- One of two uprights that hold a crossbar, lamp and camera above a small sand rover.
- Datum: the post's axis, z = 0 at its foot.
- Foot: stands on the flat top of a 20 mm wide rail. An M5 screw rises through the rail on the axis and reaches 11 mm into the post.
- Head: a second 20 mm rail has its underside at z = 200 mm; its M5 screw comes down the same 11 mm.
- Left and right faces: each takes a 16 mm wide angle bracket with an M4 fixing at z = 12.5 mm.
- Load: 1 kg of equipment, 250 mm up and shared by two posts, under 3 g jolts: 3.7 N m fore and aft at the foot.
- Users strap cables to the post and clamp instruments at heights of their own choice.
- Dry sand and dust; 40 a year.

The post needs a thread on its axis at both ends and fixings at any height on its sides. A 20 x 20 mm T-slot profile in 6063-T6 has both: a core that can be tapped and a 6 mm slot in each face. Plain square tube would need end plugs and a new hole for each instrument.

The profile is sawn to 200 mm, the distance between the rails. Its 4.2 mm core is tapped M5 for 15 mm at each end, so the screws' 11 mm do not reach the end of the thread.

Fore and aft, the post tries to tip over its own edge, 10 mm from the screw. That pulls the screw with 3.7 / 0.010 = 370 N, which is light for M5. The M4 brackets hang in the side slots, so the post needs no cross holes and stays the same either way up.

The part in CadQuery (millimetres):

```python
"""Mast post."""

import math
import cadquery as cq

CORE = {3: 2.5, 4: 3.3, 5: 4.2}
PROFILE, PROFILE_R, SLOT_W = 20, 1, 6.2
SLOT_LIP, SLOT_INSIDE, SLOT_DEPTH, PROFILE_WEB = 1.6, 11, 6.1, 1.5  # slot 6 for hammer nuts
END_THREAD = 15  # M5 in the core
HALF = PROFILE / 2
MAST_POST = 200


def polar(r, angle, centre=(0, 0)):
    return (centre[0] + r * math.cos(math.radians(angle)), centre[1] + r * math.sin(math.radians(angle)))


def turned(point, angle):
    return polar(math.hypot(*point), math.degrees(math.atan2(point[1], point[0])) + angle)


def profile_points():
    """The corners of the T-slot section, counter-clockwise."""
    floor, lip, web = HALF - SLOT_DEPTH, HALF - SLOT_LIP, PROFILE_WEB / math.sqrt(2)
    slot = [(HALF, SLOT_W / 2), (lip, SLOT_W / 2), (lip, SLOT_INSIDE / 2), (SLOT_INSIDE / 2 + web, SLOT_INSIDE / 2), (floor, floor - web)]
    corner = [polar(PROFILE_R, a, (HALF - PROFILE_R, HALF - PROFILE_R)) for a in (0, 45, 90)]
    quarter = [(x, -y) for x, y in slot] + slot[::-1] + corner
    return [turned(p, a) for a in (0, 90, 180, 270) for p in quarter]


length = MAST_POST
tapped = True

rail = (
    cq.Workplane("XY")
    .polyline(profile_points())
    .close()
    .circle(CORE[5] / 2)
    .extrude(length)
)
if tapped:
    rail = (
        rail.faces(">Z").workplane().hole(5, END_THREAD)
        .faces("<Z").workplane().hole(5, END_THREAD)
    )

result = rail
```
